A bright, hard-wearing face is wanted along the top and back of a kettle's handle, where the palm rests. Measured from the jug's axis and top edge, it starts flush with the handle's nose at x 73.5, runs level above an edge at height -8.5, turns down the grip's back, where that edge slopes from x 125 to x 138, and ends flush at height -124.5. The handle is 28 mm wide, and there are 6 mm above the edge. A plastic cover lies beneath, its rim 0.5 mm above the handle's edge; the part must fasten to that cover with nothing visible. A 21 x 14 mm button comes up through it at x 101.5. Expect wet hands, knocks in the sink and 200,000 a year.

The palm rubs here every day, so I choose brushed stainless 304 rather than a plated moulding, which would wear through. At 0.5 mm it is a skin, and the cover beneath supports it.

The section is a channel 28 mm wide and 6 mm high, with a top arched to 50 mm radius and sides that lean 5 degrees, so that it leaves the press tool. It follows the handle round one bend, of 6 mm radius at its edge. Pressing it corner up keeps both legs open to the punch. The button's opening is pierced 0.4 mm larger all round.

Silicone holds it, 0.2 mm thick between the skin and the cover, under top and legs alike, so nothing shows. Tabs bent in under the cover's rim would have to lie in the 0.5 mm gap above the handle's edge. There the fold takes up the lowest 0.5 mm of the leg and its bend radius, so each tab needs a notch at either side, 0.5 mm wide and 1 mm up from the edge. Without notches the leg tears, or the tab ends up at least 0.5 mm too low and holds the cover off the handle; with them, eight tabs put sixteen nicks in plain sight at the joint.

For the bond I ask the cover's designer to make its outer face 0.2 mm smaller all round, and to have it flamed and primed. A jig sets the skin's edge 0.5 mm below the cover's rim while the silicone cures, so that it meets the handle's edge. The top alone offers over 3500 mm2; at 0.1 MPa, about a tenth of what such silicone holds when dry, that makes 350 N in a straight pull, against some 30 N for the weight of a full kettle. An end peels more easily, and the grip after soaking and knocks is still to be tested. The weak spot is a sideways knock: I expect the thin leg to dent from about 35 N, which is still to be tested.

The part in CadQuery (millimetres):

```python
"""Handle trim. Silicone, 0.2 mm thick, bonds it to the cover."""

from math import cos, radians, sin, tan
import cadquery as cq

SHEET = 0.5
PLAY = 0.2
HANDLE_W = 28
SPINE_X = 79
ARM_TOP = -2.5
GRIP_END = -127
BACK_X = 130.5
GRIP_LEAN = 6.5
TRIM_X, TRIM_END, TRIM_H, TRIM_BEND, TRIM_ARCH = 73.5, -124.5, 6, 6, 50
TRIM_Z = ARM_TOP - TRIM_H
BUTTON_X = 101.5
BUTTON_L = 21
BUTTON_W = 14


def crown(width, foot, top, arch, corner, side_angle):
    """A section of the handle: leaning sides from foot up, and an arched top."""
    height = top - foot + 1
    return (
        cq.Sketch()
        .push([(0, foot + height / 2)])
        .trapezoid(width, height, 90 - side_angle)
        .reset()
        .push([(0, top - arch)])
        .circle(arch, mode="i")
        .reset()
        .vertices(">Y")
        .fillet(corner)
        .reset()
    )


def back(z, depth):
    """The point at height z that lies so deep under the back of the grip."""
    return BACK_X + (ARM_TOP - z) * tan(radians(GRIP_LEAN)) - depth / cos(radians(GRIP_LEAN)), z


def trim_path():
    lean = radians(GRIP_LEAN)
    t = TRIM_BEND * tan(radians(90 - GRIP_LEAN) / 2)  # from the corner to the ends of the bend
    x, z = back(TRIM_Z, TRIM_H)
    return (
        cq.Workplane("XZ")
        .moveTo(60, TRIM_Z)
        .lineTo(x - t, z)
        .tangentArcPoint((x + t * sin(lean), z - t * cos(lean)), relative=False)
        .lineTo(*back(GRIP_END - 22, TRIM_H))
        .wire()
    )


def trim_form(inset, foot=0):
    """All that lies inset under the trim's outer face, down to foot above its edge."""
    width = HANDLE_W - 2 * (inset + foot * tan(radians(5)))
    section = crown(width, foot, TRIM_H - inset, TRIM_ARCH - inset, max(1.5 - inset, 0.8), 5)
    return (
        cq.Workplane("YZ", origin=(60, 0, TRIM_Z))
        .placeSketch(section)
        .sweep(trim_path(), transition="transformed")
    )


def trim_span(gap):
    """A block from end to end of the trim, gap longer at both."""
    return (
        cq.Workplane("XZ")
        .polyline([
            (TRIM_X - gap - 0.1, 0), (TRIM_X - gap, TRIM_Z), (SPINE_X, TRIM_Z), (SPINE_X + 0.3, -37),
            (100, TRIM_END - gap + 0.4), (160, TRIM_END - gap - 0.2), (160, 0),
        ])
        .close()
        .extrude(HANDLE_W, both=True)
        .edges(cq.selectors.NearestToPointSelector((TRIM_X - gap, 0, TRIM_Z)))
        .fillet(2)
    )


def button_block(gap):
    return (
        cq.Workplane("XY", origin=(BUTTON_X, 0, TRIM_Z))
        .rect(BUTTON_L + 2 * gap, BUTTON_W + 2 * gap)
        .extrude(TRIM_H + 1)
        .edges("|Z and <X")
        .fillet(6.5 + gap)
        .edges("|Z and >X")
        .fillet(2.5 + gap)
    )


result = (
    trim_form(0)
    .cut(trim_form(SHEET, -1))
    .intersect(trim_span(0))
    .cut(button_block(2 * PLAY))
)
```
